Needed: 30,000 a year of the conductor that takes a battery's positive current from the cell row to its main fuse.

Take the axis of the cell-side bolt, at the top of the terminal it clamps to, as datum.
- Cell side: a horizontal, nickel-plated terminal with an M8 bolt from above.
- Fuse side: an M8 stud that points to the rear. Its axis is 26.4 mm to the right and 44.7 mm below the datum; its seat faces rearward, 80.5 mm behind the datum. A fuse blade 20 mm wide is clamped on top.
- An insulating rib stands 13.4 mm to the right of the stud's axis.
- Current: 280 A for over an hour at 19 V, in a sealed case without moving air.
- Earthed metal is near, and a touch must not cause a short circuit.

The rib keeps the strip narrow, so 280 A in still air calls for copper. A strip 25 x 3.42 mm has 85.5 mm2, so the full section carries 3.3 A/mm2. Half its width is 12.5, which clears the rib at 13.4.

The two joints differ in height, in depth and by 26.4 sideways. I cut the sideways step into the flat blank, as a foot that reaches over to the terminal. Then one bend of 90 degrees, with an inside radius of 4, turns the strip down to the stud. A straight strip would need further bends or a twist for the same offset.

Both holes are 9 for M8, and each end runs 12.5 past its hole, so the lap on the terminal is as long as the bar is wide. The blank is punched from strip, bent and tinned. Epoxy powder then insulates it against the earthed metal, with the bolted laps masked.

The model, in FreeCAD:

```python
"""Plus lead."""

import FreeCAD as App
import Part
from FreeCAD import Vector
from math import sqrt

CLEARANCE = {3: 3.4, 4: 4.5, 5: 5.5, 6: 6.6, 8: 9}
HEIGHT = 322
BOTTOM = 4
MIDDLE = BOTTOM + HEIGHT / 2
COVER_X = 270.5
CELL_T = 71.7
CELL_H = 204.6
POLE_PITCH = 123
POLE_H = 2.6
CELL_COUNT = 6
CELL_GAP = 2.8
FILM_T = 0.5
CELL_PITCH = CELL_T + CELL_GAP
CELL_X = [(k - (CELL_COUNT - 1) / 2) * CELL_PITCH for k in range(CELL_COUNT)]
CELL_Y, CELL_Z = 94, 20
CELL_TOP = CELL_Z + CELL_H
ROW_END = CELL_X[-1] + CELL_T / 2
PLATE_FACE = ROW_END + FILM_T
SCREW_LINE = 7
PLATE_X = PLATE_FACE + SCREW_LINE
BUSBAR_T = 3.04
BEND_R = 4
TAB_RISE = 10
POLE_TOP, POLE_Y = CELL_TOP + POLE_H, CELL_Y + POLE_PITCH / 2
SEAT_Z = POLE_TOP + TAB_RISE
BAR_W = 25
BAR_T = 3.42
BAR_CORNER = 3
LEAD_Z = SEAT_Z + BUSBAR_T
PLUS_X = COVER_X - 14.5
FUSE_PITCH = 61
FUSE_Z = (MIDDLE - FUSE_PITCH / 2, MIDDLE + FUSE_PITCH / 2)
HOLDER_Y = 236


def about(middle, size):
    return middle - size / 2, middle + size / 2


def plus_lead():
    """From the cell-side terminal to the rear, then down to the fuse's stud.

    x runs to the right, y to the rear and z up. The origin is the battery case's;
    the brief's datum lies at (PLATE_X, POLE_Y, LEAD_Z), which is (229.6, 155.5, 240.24).
    """
    (front, rear), (left, right) = about(POLE_Y, BAR_W), about(PLUS_X, BAR_W)
    tab_end, end = PLATE_X - BAR_W / 2, FUSE_Z[1] - BAR_W / 2
    top, outside = LEAD_Z + BAR_T, HOLDER_Y + BAR_T
    bend_y, bend_z = HOLDER_Y - BEND_R, LEAD_Z - BEND_R

    def at(y, z):
        return Vector(left, y, z)

    def bend(r):
        k = r / sqrt(2)
        return Part.Arc(at(bend_y, bend_z + r), at(bend_y + k, bend_z + k), at(bend_y + r, bend_z)).toShape()

    # side view of the bent strip
    profile = Part.Wire([
        Part.makeLine(at(front, top), at(bend_y, top)),
        bend(BEND_R + BAR_T),
        Part.makeLine(at(outside, bend_z), at(outside, end)),
        Part.makeLine(at(outside, end), at(HOLDER_Y, end)),
        Part.makeLine(at(HOLDER_Y, end), at(HOLDER_Y, bend_z)),
        bend(BEND_R),
        Part.makeLine(at(bend_y, LEAD_Z), at(front, LEAD_Z)),
        Part.makeLine(at(front, LEAD_Z), at(front, top)),
    ])
    strip = Part.Face(profile).extrude(Vector(right - left, 0, 0))
    tab = Part.makeBox(PLUS_X - tab_end, rear - front, BAR_T, Vector(tab_end, front, LEAD_Z))
    piece = strip.fuse(tab).removeSplitter()

    # the corners of the bar are the only edges as long as it is thick
    corners = [e for e in piece.Edges if abs(e.Length - BAR_T) < 0.001]
    piece = piece.makeFillet(BAR_CORNER, corners)

    d = CLEARANCE[8]
    pole_hole = Part.makeCylinder(d / 2, BAR_T + 2, Vector(PLATE_X, POLE_Y, LEAD_Z - 1))
    fuse_hole = Part.makeCylinder(d / 2, BAR_T + 2, Vector(PLUS_X, HOLDER_Y - 1, FUSE_Z[1]), Vector(0, 1, 0))
    return piece.cut([pole_hole, fuse_hole])


result = plus_lead()
Part.show(result)
```
